Between the two windings of an isolating transformer we need a separating layer. The inner winding carries up to 230 V mains and the outer one an earthed 110 V output. The pair is tested at 2,000 V AC for a minute.

The inner winding and the fillers at its ends form a smooth body, 97 x 102 mm with 18 mm corners, 90 mm high between two cheeks. The outer winding is 76 mm high, centred, and is wound directly on this part with 2.65 mm wire. Its surface path to the inner winding, also 76 mm high, must be at least 14 mm. The coil is tight in its core, so no more than 1.5 mm of thickness is available.

It sees 160 °C in an overload, then varnish and baking come on top in production. Yearly need: 100.

Any gap at the ends would shorten the path between the windings, so the layer runs the full 90 mm from cheek to cheek. The path then climbs 7 mm past one winding's end, crosses the barrier's 1 mm edge and returns 7 mm: 15 mm in all.

Aramid paper is wound over the inner winding in several turns to 1 mm. Several turns mean that a flaw in one is covered by the next. The test puts 2 kV on that millimetre, which is modest for this paper, and the paper bears the heat.

It follows the body below, from 97 x 102 mm inside to 99 x 104 mm outside. The corners grow from 18 to 19 mm radius, so the heavy wire above bends gently and does not cut in.

The model, in FreeCAD:

```python
"""Barrier."""

import FreeCAD as App
import Part
from FreeCAD import Vector

TONGUE = 64
STACK = 66
WEDGE_T = 2
EYE_W, EYE_D, EYE_R = TONGUE + 1, STACK + 2 * WEDGE_T, 2
COIL_H = 90
PRIMARY = 16
BARRIER = 17


def rounded_block(build, height):
    w, d = EYE_W + 2 * build, EYE_D + 2 * build
    block = Part.makeBox(w, d, height, Vector(-w / 2, -d / 2, -height / 2))
    corners = [e for e in block.Edges if e.BoundBox.ZLength > height / 2]
    return block.makeFillet(EYE_R + build, corners)


def coil_ring(inner, outer, height):
    return rounded_block(outer, height).cut(rounded_block(inner, height))


inner = PRIMARY
outer = BARRIER
height = COIL_H

result = coil_ring(inner, outer, height)
Part.show(result)
```
